A camera arm of 3 mm welded aluminium sheet has to bolt to two upright 40 mm square tubes, 130 mm apart between centres, and this part joins the two. From its middle, the arm's box section is 120 mm wide and runs from 33 mm below to 32 mm above. The tubes take four M8 bolts at 65 mm to each side and 48 mm up and down, with 16 mm washers. At worst the arm brings 320 N acting 415 mm out, so 133 N m. Supply and stop leads pass through in a grommet made for an 18 mm hole, on the centreline and below the arm's section. It is used indoors, and 150 are needed a year.

The part has to be welded to an aluminium arm, so it is 5052, which welds well and comes as plate. A laser cuts the outline and all five holes at once.

The bolts sit 16 mm above the arm's top skin, and the plate bends over that distance. 133 N m over the 96 mm pitch pulls 1,390 N on the upper pair. Spread over the arm's 120 mm width, that would be 27 MPa in 6.35 mm plate. But the bolts stand 5 mm outside the arm's sides, so the pull enters mostly at its two top corners. Each bolt's 695 N acts 17 mm from its corner, and if it spreads at 45 degrees, a strip 34 mm wide carries it at about 52 MPa. Softened by the weld, 5052 yields at about 90 MPa, so the plate holds. Plate as thin as the arm's skin would see about 225 MPa there.

At 160 × 128 mm there is 15 to 16 mm from each bolt's centre to the edge, so the washers lie fully on metal. The bolt holes are 9 mm, which leaves play for a welded bracket. The 18 mm lead hole sits 46 mm below the middle, 4 mm clear of the arm's underside.

CAD program (build123d, mm):

```python
"""Arm plate, drawn flat about its middle: y is up, and z runs from the arm to the tubes.

BOLT_Z and INLET_Z are heights above the tubes' lower ends.
"""

from build123d import *

CLEAR = {3: 3.4, 4: 4.5, 5: 5.5, 6: 6.6, 8: 9}  # ISO 273 medium
UPRIGHT_PITCH = 130
BOLT_Z = 68
BOLT_PITCH = 96
ARM_PLATE_W, ARM_PLATE_H, ARM_PLATE_T = 160, 128, 6.35
INLET_HOLE = 18
INLET_Z = 22


def span(x, y, radius=0, plane=Plane.XY):
    """A rectangle between two x and two y."""
    with BuildSketch(plane) as sketch:
        with Locations((sum(x) / 2, sum(y) / 2)):
            if radius:
                RectangleRounded(x[1] - x[0], y[1] - y[0], radius)
            else:
                Rectangle(x[1] - x[0], y[1] - y[0])
    return sketch.sketch


def about(size, middle=0):
    return middle - size / 2, middle + size / 2


with BuildPart() as plate:
    extrude(span(about(ARM_PLATE_W), about(ARM_PLATE_H), 6), ARM_PLATE_T)
    with GridLocations(UPRIGHT_PITCH, BOLT_PITCH, 2, 2):
        Hole(CLEAR[8] / 2)
    with Locations((0, INLET_Z - BOLT_Z)):
        Hole(INLET_HOLE / 2)

result = plate.part
```
